This hub carries the magnet ring from which a servo motor reads its speed and its commutation, so the ring's angle to the shaft matters. Datum: the shaft's shoulder, rearward.
- The shoulder's flat face is 14 across. Shaft 11.97 across up to 27, then an M10 x 1 thread. A nut with a washer 20 across is tightened to 8 Nm.
- Key 4 wide, its top 7.5 from the axis.
- Magnet ring 34 x 25 x 14, from 14 to 28, glued on. Its notch, 2.1 wide and 3 long at the front end, must lie opposite the key. A 2 x 6 grooved pin is available to engage it.
- A fixed plate with a 24 hole surrounds the hub from 1.5 to 7.
- The hub goes in from behind through a 35 bore.
- 6000 rpm; 3,000 a year.

One turned piece of free-cutting steel can hold the bore, the ring's seat and its stop true to each other. The keyway is broached right through.

The hub is 28 long, 1 more than the plain part of the shaft, so the nut clamps the hub and not the shaft. At 8 Nm it presses with about 8 / (0.2 × 0.010) = 4 kN. That is 30 MPa in the neck, but about 200 MPa on the narrow ring where the hub meets the shoulder.

The neck is 18 across and clears the fixed plate by 3. The keyway's corners leave slightly less than 1 of wall there; the key merely sets the angle, and the nut does the holding. A collar of 30 stops the ring and still passes the 35 bore.

The ring's seat is 24.94, which leaves 0.03 a side for glue. A 2 mm hole, 4 deep, is reamed opposite the keyway at 15.5. The pin stands 2 out of it into the ring's notch.

CAD program (build123d, mm):

```python
"""Tacho hub."""

import functools
import math
from build123d import *

hub_seat_d = 12
hub_l = 28
key_w = 4
keyway_to = 7.8
ring_bore = 25
ring_l = 14
index_d = 2
index_depth = 4
ring_notch_l = 3
hub_neck_d, hub_collar_d, hub_collar_t = 18, 30, 3
glue_gap = 0.06


def lean(depth, angle):
    return depth * math.tan(math.radians(angle))


def chamfered(*corners):
    """A path of (r, z); a third number chamfers that corner."""
    path = []
    for k, (r, z, *size) in enumerate(corners):
        for other in (corners[k - 1], corners[(k + 1) % len(corners)]) if size else ():
            share = size[0] / math.dist((r, z), other[:2])
            path.append((r + (other[0] - r) * share, z + (other[1] - z) * share))
        if not size:
            path.append((r, z))
    return path


def blend(before, corner, after, radius):
    """Start, middle and end of the arc that rounds a corner."""
    a, b = (before - corner).normalized(), (after - corner).normalized()
    angle = math.radians(a.get_angle(b)) / 2
    return corner + a * radius / math.tan(angle), corner + (a + b).normalized() * radius * (1 / math.sin(angle) - 1), corner + b * radius / math.tan(angle)


def outline(corners, plane=Plane.XZ):
    """A face through the corners; a third number rounds that corner."""
    points = [Vector(*c[:2]) for c in corners]
    turns = [blend(points[k - 1], p, points[(k + 1) % len(points)], c[2]) if len(c) > 2 else (p,) for k, (p, c) in enumerate(zip(points, corners))]
    lines = [Edge.make_line(a[-1], b[0]) for a, b in zip(turns, turns[1:] + turns[:1]) if (a[-1] - b[0]).length > 1e-6]
    face = Face(Wire(lines + [Edge.make_three_point_arc(*t) for t in turns if len(t) == 3]))
    return plane * (face if face.normal_at().Z > 0 else -face)


@functools.cache
def tapped(d, pitch, thread, depth):
    """A blind tapped hole from z = 0 down, with its tap drill and the drill's point."""
    core = (d - pitch) / 2
    with BuildPart() as hole:
        revolve(outline([(0, 0), (d / 2, 0), (d / 2, -thread), (core, -thread), (core, -depth), (0, -depth - lean(core, 20))]), Axis.Z)
    return hole.part


ring_from = hub_l - ring_l
hub_profile = chamfered((hub_seat_d / 2, 0, 0.5), (hub_neck_d / 2, 0, 0.5), (hub_neck_d / 2, ring_from - hub_collar_t), (hub_collar_d / 2, ring_from - hub_collar_t, 0.3), (hub_collar_d / 2, ring_from, 0.3),
                        ((ring_bore - glue_gap) / 2, ring_from), ((ring_bore - glue_gap) / 2, hub_l, 0.5), (hub_seat_d / 2, hub_l, 0.5))
ring_seat_r = (ring_bore - glue_gap) / 2
HUB_INDEX = Plane(origin=(-ring_seat_r, 0, ring_from + ring_notch_l / 2), z_dir=(-1, 0, 0))

with BuildPart() as hub:
    revolve(outline(hub_profile), Axis.Z)
    Box(keyway_to, key_w, hub_l, align=(Align.MIN, Align.CENTER, Align.MIN), mode=Mode.SUBTRACT)
    # Reamed 2 H7 for the pin, opposite the keyway
    with Locations(HUB_INDEX):
        add(tapped(index_d, 0.2, index_depth, index_depth + 1), mode=Mode.SUBTRACT)

result = hub.part
```
